Four status lamps sit on a circuit board behind a front panel, and their light has to show at the panel's face. Design what carries it there.

Datum: centre of the lowest lamp, on the panel's outer face. The lamps are at heights 0, 3.5, 7 and 10.5. The panel is 1.6 mm thick, with a 2.8 mm hole for each lamp. The board's face is 7 mm behind the datum; keep the last 1 mm before it free in front of the lamps. The board reaches 3.8 mm to the left.

Neighbours behind the panel: a button's brim, 8.5 mm across, centred 6 mm below the datum; two bosses of 4.2 mm, centred 4.1 mm to the right at heights 1 and 9; the panel's rim, 4.5 mm to the left.

It must stay in place without fasteners. Indoor use; 200,000 a year.

One moulding in clear polycarbonate replaces four loose lenses and keeps their spacing. Four rods, 2.6 mm across at the face, pass the panel's holes with 0.1 mm all round and end flush, with a rounded edge. At the back they stop 1.1 mm before the board.

A 1.2 mm bar joins them and bears on the panel's inner face. Two tapered legs, 4.2 mm long, stand on the board at the left, clear of the lamps, so the bar can't move back. The bar is off-centre for its neighbours: it ends 1.45 mm below the lowest lamp, 0.3 mm from the button's brim, and 1.8 mm to the right, 0.2 mm from the bosses.

The mould parts at the bar's front, and the gate is on the bar's end, out of sight. The price of one piece is that a little light can stray along the bar to the next lens.

The part in FreeCAD (millimetres):

```python
"""Light guide. Four lenses on a bar; two legs on the lamp board hold it against the panel.

Drawn as seen from the front: x to the right, y up, z toward the viewer. The brief's datum is at (-55.8, 24.5, 0)."""

import math

import FreeCAD as App
import Part
from FreeCAD import Vector

FACE_T = 1.6
LAMP_X = -55.8
LENS_D = 2.8
LENS_ZS = [24.5 + 3.5 * i for i in range(4)]
LAMP_Y = 7


def block(x0, y0, z0, x1, y1, z1):
    """A box between two corners."""
    return Part.makeBox(
        abs(x1 - x0), abs(y1 - y0), abs(z1 - z0),
        Vector(min(x0, x1), min(y0, y1), min(z0, z1)),
    )


r, back, end = LENS_D / 2 - 0.1, -FACE_T - 1.2, 1.1 - LAMP_Y

# The front rim is rounded with an arc tangent to the tapered side and the flat front
round_r = 1
tilt = math.atan2(0.03, FACE_T)
round_x = r - 0.03 - round_r * (1 - math.sin(tilt)) / math.cos(tilt)


def round_point(angle):
    """A point on the rim's arc, by its angle from the x axis."""
    return Vector(round_x + round_r * math.cos(angle), 0, -round_r + round_r * math.sin(angle))


side = round_point(tilt)
middle = round_point((tilt + math.pi / 2) / 2)
front = Vector(round_x, 0, 0)

outline = Part.makePolygon([
    front,
    Vector(0, 0, 0),
    Vector(0, 0, end),
    Vector(r - 0.15, 0, end),
    Vector(r - 0.05, 0, back),
    Vector(r, 0, -FACE_T),
    side,
])
rim = Part.Arc(side, middle, front).toShape()
profile = Part.Face(Part.Wire(outline.Edges + [rim]))
lens = profile.revolve(Vector(0, 0, 0), Vector(0, 0, 1), 360)
leg = Part.makeCone(0.65, 0.75, LAMP_Y + back)

guide = block(LAMP_X - 3.3, LENS_ZS[0] - 1.45, back, LAMP_X + 1.8, LENS_ZS[-1] + 1.8, -FACE_T)
for z in LENS_ZS:
    guide = guide.fuse(lens.translated(Vector(LAMP_X, z, 0)))
for a, b in (LENS_ZS[:2], LENS_ZS[2:]):
    guide = guide.fuse(leg.translated(Vector(LAMP_X - 2.4, (a + b) / 2, -LAMP_Y)))

result = guide
Part.show(result)
```
